A 140 g drone lands on four feet at up to 0.5 m/s, on hall floors and dry ground, and each foot should soften its share: 4.4 mJ.

Take the middle of the leg's lower end as datum. That end is 9 mm wide and 5 mm thick. A dovetail slot runs through its thickness, 3.8 mm wide at the mouth, 5.4 mm at the top and 3.1 mm deep. The battery strap hangs 2 mm below the datum and must stay at least 4 mm off the floor. The foot mustn't fold when all four touch down together.

We need 240 a year. The shop can't print soft plastics.

With soft printing ruled out, I use EPDM sheet of 80 Shore A, cut by laser. The sheet is 5 mm thick, like the leg, so one flat outline makes the whole foot.

The strap needs at least 2 + 4 = 6 mm of height; I take 7, which leaves 5 mm under it. The block tapers from 9 mm at the leg to 8 at the sole, with 1.5 mm corner radii.

Stiffness is about 42.5 mm² x 9.4 MPa / 7 mm = 57 N/mm, so 4.4 mJ gives √(2 x 57 x 4.4) = 22 N. As a column held at the top and free at the sole, it should buckle at some 30 N. A taller or thinner block would fold sooner.

The tongue is 3.6 mm at the neck, 5.2 at the head and 3 high. That leaves 0.1 mm a side for glue, and the dovetail takes the pull.

The part in build123d (millimetres):

```python
"""Foot, drawn flat: y points up to the leg, z runs through the thickness. The brief's datum is at (0, 0, 2.5); the origin lies on one face of the sheet."""

from build123d import *

FOOT_T, FOOT_H, FOOT_TOP, FOOT_SOLE = 5, 7, 9, 8  # stubby rubber blocks, which buckle at 30 N each
TONGUE_NECK = 3.6
TONGUE_HEAD = 5.2
TONGUE_H = 3


def outline(corners):
    """A face through corners (x, y) or (x, y, radius)."""
    points = [c[:2] for c in corners]
    clockwise = sum(a[0] * b[1] - b[0] * a[1] for a, b in zip(points, points[1:] + points[:1])) < 0
    with BuildSketch() as sketch:
        Polygon(*(points[::-1] if clockwise else points), align=None)
        for x, y, radius in (c for c in corners if len(c) == 3):
            fillet(sketch.vertices().sort_by_distance((x, y, 0))[0], radius)
    return sketch.sketch


def both_sides(half):
    return [*half, *((-c[0], *c[1:]) for c in reversed(half) if c[0])]


half = [(FOOT_SOLE / 2, -FOOT_H, 1.5), (FOOT_TOP / 2, 0), (TONGUE_NECK / 2, 0), (TONGUE_HEAD / 2, TONGUE_H, 0.4)]
with BuildPart() as foot:
    with BuildSketch():
        add(outline(both_sides(half)))
    extrude(amount=FOOT_T)

result = foot.part
```
